This housing carries a robot's last two joints. Datum: wrist centre; x forward along the forearm, y left along the bend axis.

- Forearm adapter: face x −226, 190 across, spigot 92 × 36, eight M10 on a 164 circle, ±9° and ±27° from top and bottom.
- Bend reducer on the y axis: face y −96, spigot 146 × 36, twelve M8 on 163.
- Tool head between: y ±54, swept radius 69, turning ±125°.
- Bearing cartridges: one of 92 from the right at x −138, face y −96, four M5 on 104; two of 62 from the left at x −138 and 0, face y 88, four M5 on 73.
- Idler pin, 16.03, pressed in at x −69 from the left.
- Gear covers on y ±96, ten M6 each.

Peak torque is 2,450 N m. Gears run in grease, the mitre pairs with 0.16 mm of play and the hardened spur pairs with 0.08 to 0.24 mm. 1,500 a year.

The gears' play decides the material. Aluminium grows about 12 µm per metre and degree more than steel; over the 138 mm between the shafts, 40 degrees would shift the mesh by 0.07 mm. Ductile iron grows almost as its steel gears do, and it holds pressed pins and small threads well.

The body is a short neck that opens into a fork. Its cheeks start 58 mm from the middle, 4 mm clear of the head. The right cheek is a ring round the reducer. The left one is solid round both cartridge bores, from 58 to 96 mm. Behind the fork the neck is 118 mm across, with a core up to 96 mm wide; 2,450 N m bends it with 2,450,000 / 90,600 = 27 MPa.

Two sand cores leave the passages for the shafts. All bores that set the gears' distances are then cut from three sides: back, left and right. Two threaded ports in the neck let grease in and out.

CAD program (CadQuery, mm):

```python
"""Wrist body."""

import math

import cadquery as cq

X, Y, Z = cq.Vector(1, 0, 0), cq.Vector(0, 1, 0), cq.Vector(0, 0, 1)
ORIGIN = cq.Vector(0, 0, 0)


def spaced(count, first=0.0):
    return [first + 360 * k / count for k in range(count)]


def polar(r, angle):
    return r * math.cos(math.radians(angle)), r * math.sin(math.radians(angle))


def ring(centre, d, angles, plane="XZ"):
    return [centre + cq.Plane.named(plane).toWorldCoords(polar(d / 2, a)) for a in angles]


def cross_line(y):
    return cq.Vector(-APEX, y, 0)


WALL_DRAFT = 1.1
STOCK = 3
REACH = 300
PAD_CORNER = 11
PITCH = {5: 0.8, 6: 1, 8: 1.25}
TAP_DRILL = {5: 4.2, 6: 5, 8: 6.8}
GAUGE_PIN, GAUGE_DEEP = 6, 8  # at an axis's zero, a mastering gauge's pins enter a reamed hole in each of its two links
SPIGOT = 146
REGISTER = 4  # each output enters its link so far
APEX = 2 * 69
WRIST_BACK, WRIST_SEAT, FORK_HALF, PLATE_IN, SIDE, CARTRIDGE_SEAT = -226, -210, 58, 84, 96, 88
WRIST_BOLTS = ring(X * (WRIST_SEAT + 4), 164, [c + a for c in (90, 270) for a in (-27, -9, 9, 27)], "YZ")
LEFT_COVER, RIGHT_COVER = [(0, 0, 81), (-APEX, 0, 81)], [(0, 0, 100), (-APEX, 0, 82)]
LEFT_BOLTS = [*ring(Y * SIDE, 136, range(-90, 91, 60)), *ring(cross_line(SIDE), 136, range(90, 271, 60)),
              *(cq.Vector(-APEX / 2, SIDE, z) for z in (68, -68))]
RIGHT_BOLTS = [*ring(Y * -SIDE, 216, range(-72, 73, 48)), *ring(cross_line(-SIDE), 180, (104, 148, 212, 256)),
               *(cq.Vector(-APEX / 2, -SIDE, z) for z in (100, -100))]
COVER_BOSS = 9
CASE_BOLTS_5 = ring(Y * -SIDE, 163, spaced(12, 15))
CARTRIDGE_D = 62
CARTRIDGE_BOLTS = [p for at in (cross_line(CARTRIDGE_SEAT), Y * CARTRIDGE_SEAT) for p in ring(at, 73, spaced(4, 45))]
BIG_CARTRIDGE_BOLTS = ring(cross_line(-SIDE), 104, spaced(4, 45))


def belt(circles):
    """A plate across the wrist, in the outline of a belt laid anticlockwise round circles (x, z, r)."""
    spans = []
    for (ua, va, ra), (ub, vb, rb) in zip(circles, circles[1:] + circles[:1]):
        normal = math.atan2(vb - va, ub - ua) - math.acos((ra - rb) / math.hypot(ub - ua, vb - va))
        c, s = math.cos(normal), math.sin(normal)
        spans.append(((ua + ra * c, va + ra * s), (ub + rb * c, vb + rb * s)))
    outline = cq.Workplane("XZ").workplane(offset=-REACH).moveTo(*spans[0][0])
    for (_, b), (c, _) in zip(spans, spans[1:] + spans[:1]):
        outline = outline.lineTo(*b).tangentArcPoint(c, relative=False)
    return outline.close().extrude(2 * REACH)


def wall(shape, near, far, section="YZ"):
    """A wall that stands square to the parting z = 0, and thins by the draft above and below it."""
    low, high = sorted((near, far))
    thin = 110 * math.tan(math.radians(WALL_DRAFT))
    slab = (
        cq.Workplane(section)
        .workplane(offset=-REACH)
        .polyline([(low, 0), (low + thin, -110), (high - thin, -110), (high, 0), (high - thin, 110), (low + thin, 110)])
        .close()
        .extrude(2 * REACH)
    )
    return shape.intersect(slab)


def spun(profile, at, way):
    """A closed profile of (r, z) revolved about a line through a point, with z along its direction."""
    side = cq.Vector(way.y, way.z, way.x)
    plane = cq.Plane(at, side, side.cross(way))
    return cq.Workplane(plane).polyline(profile).close().revolve(360, (0, 0, 0), (0, 1, 0))


def drilled(body, points, way, d, depth, tap=0, thread=0):
    """Takes drilled, reamed or tapped holes out of the body."""
    r = d / 2
    line = [(tap / 2, -0.5), (tap / 2, thread), (r, thread)] if tap else [(r, -0.5)]
    profile = [(0, -0.5), *line, (r, depth), (0, depth + 0.6 * r)]
    return body.cut(cq.Workplane("XY").newObject([spun(profile, p, way).val() for p in points]))


def tapped(body, points, way, m, grip):
    """Takes tapped holes out of the body, for screws that enter it so far."""
    thread = math.ceil(grip + 2 * PITCH[m])
    return drilled(body, points, way, TAP_DRILL[m], math.ceil(thread + 2 * PITCH[m]), m, thread)


# The casting's pattern
face = SIDE + STOCK + 1
right_plate = belt(RIGHT_COVER)  # with a lobe under each ear of its cover
for p in RIGHT_BOLTS:
    if p.z > 0:
        middle = (p.x, 0, COVER_BOSS + 2.5)
        right_plate = right_plate.union(belt([(p.x, -p.z, COVER_BOSS), middle, (p.x, p.z, COVER_BOSS), middle]))

flange = cq.Workplane("YZ").workplane(offset=-REACH).circle(95).extrude(2 * REACH)
fork_disc = cq.Workplane("XZ").workplane(offset=-REACH).circle(98).extrude(2 * REACH)
web = cq.Workplane("XZ").workplane(offset=-REACH).center(-APEX / 2, 0).rect(APEX, 104).extrude(2 * REACH)

body = (
    wall(flange, WRIST_BACK - 4, WRIST_SEAT + 3, "XZ")
    .union(cq.Workplane("YZ", origin=(WRIST_SEAT, 0, 0)).circle(59).extrude(-APEX - 2 - WRIST_SEAT))
    .union(cq.Workplane("XZ", origin=(-APEX, 90, 0)).circle(57).extrude(180))
    .union(wall(right_plate, -PLATE_IN, -face))
    .union(wall(belt(LEFT_COVER), PLATE_IN, face))
    .union(wall(fork_disc, -FORK_HALF, -92))
    .union(wall(web, -FORK_HALF - 1, -92))
    .union(wall(belt([(0, 0, 62), (-APEX, 0, 50)]), FORK_HALF, 92))
)

# The cores of the neck and the fork
body = (
    body
    .cut(spun([(0, -290), (43.5, -265), (43.5, -192), (48, -188), (48, -162), (34, -150), (0, -150)], ORIGIN, X))
    .cut(spun([(0, -155), (43.5, -130), (43.5, -56), (48, -52), (48, -26), (34, -14), (34, 33), (28.5, 37), (28.5, 130), (0, 145)],
              cross_line(0), Y))
    .cut(spun([(0, -165), (70.5, -130), (70.5, -45), (28.5, -10), (28.5, 130), (0, 145)], ORIGIN, Y))
)

# Machined oblong faces
body = body.cut(cq.Workplane("XY").box(370, REACH, 250).translate((-60, -SIDE - REACH / 2, 0)))
body = body.cut(cq.Workplane("XY").box(330, REACH, 190).translate((-70, SIDE + REACH / 2, 0)))
ledge = cq.Workplane("XY").box(24, 150, REACH).edges("|Z").fillet(PAD_CORNER)
for side in (1, -1):
    body = body.cut(ledge.translate((WRIST_SEAT + 12, 0, side * (63 + REACH / 2))))

# Machined round faces, and the bores above them
NECK_PORTS = [(cq.Vector(-165, 0, side * 58), Z * side) for side in (1, -1)]
WRIST_CUTS = [
    (X * WRIST_BACK, -X, 200), (X * -188, -X, 92),
    (Y * (3 - FORK_HALF), -Y, SPIGOT), (cross_line(-52), -Y, 92),
    (cross_line(CARTRIDGE_SEAT), Y, 86), (cross_line(33), Y, CARTRIDGE_D),
    (Y * CARTRIDGE_SEAT, Y, 86), (Y * 33, Y, CARTRIDGE_D),
    *((at, out, 16) for at, out in NECK_PORTS),
]
for at, up, d in WRIST_CUTS:
    body = body.cut(cq.Workplane(obj=cq.Solid.makeCylinder(d / 2, REACH, at, up)))

# Chamfers at the mouths of the bores
WRIST_MOUTHS = [
    (X * WRIST_BACK, -X, 92), (Y * -SIDE, -Y, SPIGOT), (cross_line(-SIDE), -Y, 92),
    (cross_line(CARTRIDGE_SEAT), Y, CARTRIDGE_D), (Y * CARTRIDGE_SEAT, Y, CARTRIDGE_D),
]
for at, up, d in WRIST_MOUTHS:
    body = body.cut(spun([(0, -2), (d / 2 - 1, -2), (d / 2 + 1.5, 0.5), (0, 0.5)], at, up))

# Holes
body = drilled(body, WRIST_BOLTS, -X, 11, 4 + WRIST_SEAT - WRIST_BACK + STOCK + REGISTER)
body = tapped(body, CASE_BOLTS_5, Y, 8, 16)
body = tapped(body, LEFT_BOLTS, -Y, 6, 12)
body = tapped(body, RIGHT_BOLTS, Y, 6, 12)
for at, out in NECK_PORTS:
    body = tapped(body, [at], -out, 8, 12)
body = drilled(body, [cq.Vector(WRIST_BACK + 8, 0, 95), cq.Vector(0, FORK_HALF + 10, 62)], -Z, GAUGE_PIN, GAUGE_DEEP)
body = drilled(body, [cq.Vector(-APEX / 2, SIDE, 0)], -Y, 16, SIDE - FORK_HALF + 2)
body = tapped(body, BIG_CARTRIDGE_BOLTS, Y, 5, 8)
body = tapped(body, CARTRIDGE_BOLTS, -Y, 5, 8)

result = body
```
